Inside a robot's wrist joint, a hollow shaft carries the motor's rotor and drives a strain wave reducer. A tube, 11 mm across, runs right through it and turns slowly with the joint's output. Positions are from the joint's front plane.

- Lip seal for a 16 mm shaft, its lip at 6.5 mm. It sits in the output's hub, whose floor is at 4.3 mm, and the shaft must begin behind that. The reducer's wave generator, 16 mm bore, from 9 to 16 mm, slips over the seal's track and is pressed on.
- Two bearings 17 × 26 × 5, from 34 and from 57 mm.
- Magnet rotor, 26 mm bore, from 42 to 54 mm, bonded.
- Brake disc, 16 mm bore, from 67 to 75.4 mm, pressed on.
- Encoder hub, 15 mm bore, from 76.5 mm, removable. A bearing inside that hub begins at 80.7 mm, and the shaft must end before it.
- 3030 rpm, 0.7 N m peak, 40 N of thrust. Grease at the front.
- 300 a year.

Every piece has to slide on from one end or the other, so the diameters step down from the rotor both ways: 17 mm at the bearings, 16 mm at wave generator and brake, 15 mm at the encoder hub. The seal's track is 15.97 mm, just under the wave generator's bore, so that pressing it on doesn't score the track.

A 28.4 mm collar stops the rotor, and 19.5 mm shoulders stop the bearings without touching their outer rings. The bore is 12.5 mm, which leaves 0.75 mm round the tube. The wall is then only 1.2 mm at the rear end, but 0.7 N m is a shear stress of about 1.4 MPa at the wave generator's seat.

Wear and fits choose the steel, not strength. The lip needs a hard track and the pressed seats need close sizes, so I turn 42CrMo4, harden it and grind the seats. The shaft ends at 80.4 mm, 0.3 mm short of the bearing.

Two edges are shaped for what comes on over them. If the brake's seat, 16.04 mm, ended square at 76.5 mm, the disc's 16 mm bore would have nothing to start on: the seat's last 0.5 mm tapers down to 15.94 mm, which lies clear of the disc. And the seal comes on over the front edge. A free lip can be about 1 mm smaller than its shaft, so on an edge only broken by 0.3 mm, to 15.4 mm, it might catch and be cut: that end has a polished lead-in 1 mm long, at 30° to the axis, down to 14.8 mm. The lip still runs 0.5 mm behind it.

The part in FreeCAD (millimetres):

```python
"""Small rotor shaft."""

from math import hypot

import FreeCAD as App
import Part
from FreeCAD import Vector

SLIDE = 0.015  # off a shaft's radius: a pilot in its H7 bore
BOND = 0.025  # off a shaft's radius: a bonded seat
PRESS = 0.02  # on a shaft's radius: a hub with an H6 bore, pressed on a ground seat
BEARING_PRESS = 0.005  # on a shaft's radius: k5
LEAD = 0.5  # lead-in chamfer
EDGE = 0.3  # broken edge
SEAL_DROP = 0.58  # off the radius at the front end: a polished lead-in for the seal's lip
DISC_DROP = 0.05  # off the radius at the brake seat's end: a taper on which the disc starts


class SMALL:
    """J4 to J6."""
    # strain wave reducer, size 14
    gear_z, gear_long, ring_wide = 8, 24, 7
    # motor cup and the seat that holds it
    cup_wall = 7
    # frameless motor 50 x 8
    stack, winding, rotor_bore_r = 8, 4, 13
    # rotor shaft, sealed 6803 bearings, 16 x 22 x 3 lip seal and cable tube
    shaft_r, shaft_bore_r, bearing_wide, race_split_r = 8.5, 6.25, 5, 9.95
    seal_z = 4.3
    # brake, encoder rings and boards
    brake_long = 12
    long_post = 22


CHIP = (5, 5, 0.9)
CHIP_AIR = 0.4
SENSOR_GAP = CHIP[2] + CHIP_AIR  # from the board to a ring
TUBE_BEARING_WIDE = 4
HUB_PLAY = 0.01  # off a shaft's radius: under an encoder hub

j = SMALL
# the levels at which the parts stack up
j.race_z = j.gear_z + j.ring_wide + 0.5
j.plate_z = j.gear_z + j.gear_long
j.front_bearing_z = j.plate_z + 2
j.plate_back = j.front_bearing_z + j.bearing_wide
j.stack_z = j.plate_back + 1 + j.winding
j.stack_back = j.stack_z + j.stack
j.rear_bearing_z = j.stack_back + j.winding + 1
j.brake_z = j.rear_bearing_z + j.cup_wall
j.disc_z = j.brake_z + 3
j.motor_hub_z = j.brake_z + j.brake_long + 0.5
j.encoder_board_z = j.brake_z + j.long_post
j.motor_face = j.encoder_board_z - SENSOR_GAP
j.tube_bearing_z = j.motor_face - TUBE_BEARING_WIDE
j.shaft_end = j.tube_bearing_z - 0.3
j.hub_seat_r, j.ring_seat_r = j.shaft_r - 0.5, j.shaft_r - 1
j.nose_r = j.hub_seat_r - SLIDE  # the lip runs on it, and the wave generator slips over it


def broken(points):
    """A profile of (r, z) points; a third number chamfers that corner."""
    out = []
    for before, (r, z, *size), after in zip(points[-1:] + points[:-1], points, points[1:] + points[:1]):
        for to in (before, after) if size else ():
            share = size[0] / hypot(to[0] - r, to[1] - z)
            out.append((r + (to[0] - r) * share, z + (to[1] - z) * share))
        out += [] if size else [(r, z)]
    return out


def section(points):
    """The face of such a profile, to be revolved about z."""
    corners = [Vector(r, 0, z) for r, z in broken(points)]
    return Part.Face(Part.makePolygon(corners + corners[:1]))


def shaft_seats(j):
    """Radius, from and to of each ground seat: lip seal, wave generator, front bearing, rotor, rear bearing, brake hub, encoder hub."""
    hub, bearing, cam_z = j.hub_seat_r + PRESS, j.shaft_r + BEARING_PRESS, j.gear_z + 0.5
    return [(j.nose_r, j.seal_z + 0.7, cam_z), (hub, cam_z, j.race_z + 0.5), (bearing, j.race_z + 0.5, j.plate_back),
            (j.rotor_bore_r - BOND, j.stack_z - 2, j.stack_back + 2),
            (bearing, j.rear_bearing_z, j.disc_z), (hub, j.disc_z, j.motor_hub_z), (j.ring_seat_r - HUB_PLAY, j.motor_hub_z, j.shaft_end)]


def shaft_profile(j):
    seal, cam, front, rotor, rear, brake, encoder = shaft_seats(j)
    shoulder, collar, collar_z = j.race_split_r - 0.2, j.rotor_bore_r + 1.2, j.stack_z - 3.7
    lead_in = SEAL_DROP * 3 ** 0.5  # at 30 degrees to the axis
    return [(j.shaft_bore_r, seal[1]), (seal[0] - SEAL_DROP, seal[1]), (seal[0], seal[1] + lead_in), (seal[0], seal[2]), (cam[0], cam[1] + EDGE), (cam[0], cam[2]), (front[0], front[1], 0.2),
            (front[0], front[2]), (shoulder, front[2]), (shoulder, collar_z), (collar, collar_z), (collar, rotor[1]), (rotor[0], rotor[1]),
            (rotor[0], rotor[2], LEAD), (shoulder, rotor[2]), (shoulder, rear[1]), (rear[0], rear[1]), (rear[0], rear[2], 0.2), (brake[0], brake[1]),
            (brake[0], brake[2] - LEAD), (brake[0] - DISC_DROP, brake[2]), (encoder[0], encoder[1]), (encoder[0], encoder[2], EDGE), (j.shaft_bore_r, encoder[2])]


result = section(shaft_profile(j)).revolve(Vector(0, 0, 0), Vector(0, 0, 1), 360)
Part.show(result)
```
